Water jets must not enter a servo motor under the plastic cap where its power lead comes out. Datum: centre of the cap's foot, on the motor's flat metal face; x rearward, z up; mm.
- Rebate in the cap: 22.7 along x by 24.7 across, 1.2 deep, open inward
- Round the screws at x = -1.85, y = ±9.3, the rebate's edge comes in to 2.9 from each screw's centre
- The tapped holes of these screws go through the metal into the motor; the screws go in with thread locker
- Lead: 6 diameter, leaves forward at y = 0, z = 4.5
- Seat round the lead: an arch of radius 4.5, from x = -11.35 rearward, open at the foot
- A ferrule on the lead starts at x = -8.55
- The cap is pressed straight down, and must lift off without the lead
- Oil mist, about 80 °C
- 20,000 a year

Two seals, one flat and one round the lead, would meet at a leak. This is one nitrile moulding: a frame that rises at the front into a grommet.

The frame is 1.6 mm thick in a 1.2 mm rebate, so the cap squeezes it by a quarter before it seats. It is 1.4 mm wide, lies 0.1 mm inside the rebate's edge, and passes inside the screws, so their holes stay outside the seal. The gasket can't keep water out of those holes: the thread locker must, so it goes on afresh each time the cap has been off.

The grommet is an arch 2.7 mm long that fills the space up to the ferrule. Its free radius is 4.7 mm in a seat of 4.5 mm, so it too is squeezed. The legs spread by 2°, and the cap slides down over them. The hole is 5.7 mm, tight on the 6 mm lead. It lies 4.7 mm up in the free rubber, half the squeeze higher than the lead. A side core forms it.

The part in CadQuery (millimetres):

```python
"""Power gasket."""

from math import cos, radians, sin, tan
import cadquery as cq

MOULD_R = 0.5
POWER_CAP = (24.5, 26.5, 12.7)
POWER_CAP_R = 0.7
POWER_CAP_SCREWS = ((-1.85, -9.3), (-1.85, 9.3))
LIMITER_D = 4
SKIRT, REBATE = 0.9, 1.2
GASKET_T, GASKET_WEB, GASKET_PLAY = 1.6, 1.4, 0.1
GASKET_SQUEEZE = GASKET_T - REBATE
GROMMET_L = 2.7
GROMMET_DRAFT = 2
JACKET_GRIP = 0.3
POWER_OUTLET = (6, 0, 4.5)


def lean(height, angle):
    """How far a wall of that height leans at that angle."""
    return height * tan(radians(angle))


def power_recesses(radius, thickness):
    """Round both screws of the power cap, open to its sides."""
    return (
        cq.Workplane("XY")
        .pushPoints([(x, y + (radius if y > 0 else -radius)) for x, y in POWER_CAP_SCREWS])
        .slot2D(4 * radius, 2 * radius, 90)
        .extrude(thickness)
    )


def rim(cap, corner, inset, thickness):
    """The foot of a cap, drawn in by that much; it passes inside the sleeves of the screws."""
    return (
        cq.Workplane("XY")
        .rect(cap[0] - 2 * inset, cap[1] - 2 * inset)
        .extrude(thickness)
        .edges("|Z")
        .fillet(max(corner - inset, MOULD_R))
        .cut(power_recesses(LIMITER_D / 2 + inset, thickness))
    )


def arch(x, y, height, radius, length):
    """An arch from x over a lead that lies at that height."""
    foot = radius / cos(radians(GROMMET_DRAFT)) + lean(height, GROMMET_DRAFT)
    shoulder = radius * cos(radians(GROMMET_DRAFT))
    shoulder_z = height + radius * sin(radians(GROMMET_DRAFT))
    return (
        cq.Workplane("YZ", origin=(x, 0, 0))
        .moveTo(y - shoulder, shoulder_z)
        .lineTo(y - foot, 0)
        .lineTo(y + foot, 0)
        .lineTo(y + shoulder, shoulder_z)
        .threePointArc((y, height + radius), (y - shoulder, shoulder_z))
        .close()
        .extrude(length)
    )


def grommet_bore(x, y, height, lead, length):
    """The hole for the lead in a gasket."""
    return (
        cq.Workplane("YZ", origin=(x, y, height))
        .circle((lead - JACKET_GRIP) / 2)
        .extrude(length)
    )


lead, y, height = POWER_OUTLET
inset, free = SKIRT + GASKET_PLAY, height + GASKET_SQUEEZE / 2
outer_x = inset - POWER_CAP[0] / 2

result = (
    rim(POWER_CAP, POWER_CAP_R, inset, GASKET_T)
    .cut(rim(POWER_CAP, POWER_CAP_R, inset + GASKET_WEB, GASKET_T))
    .union(arch(outer_x, y, free, free, GROMMET_L))
    .cut(grommet_bore(outer_x, y, free, lead, GROMMET_L))
)
```
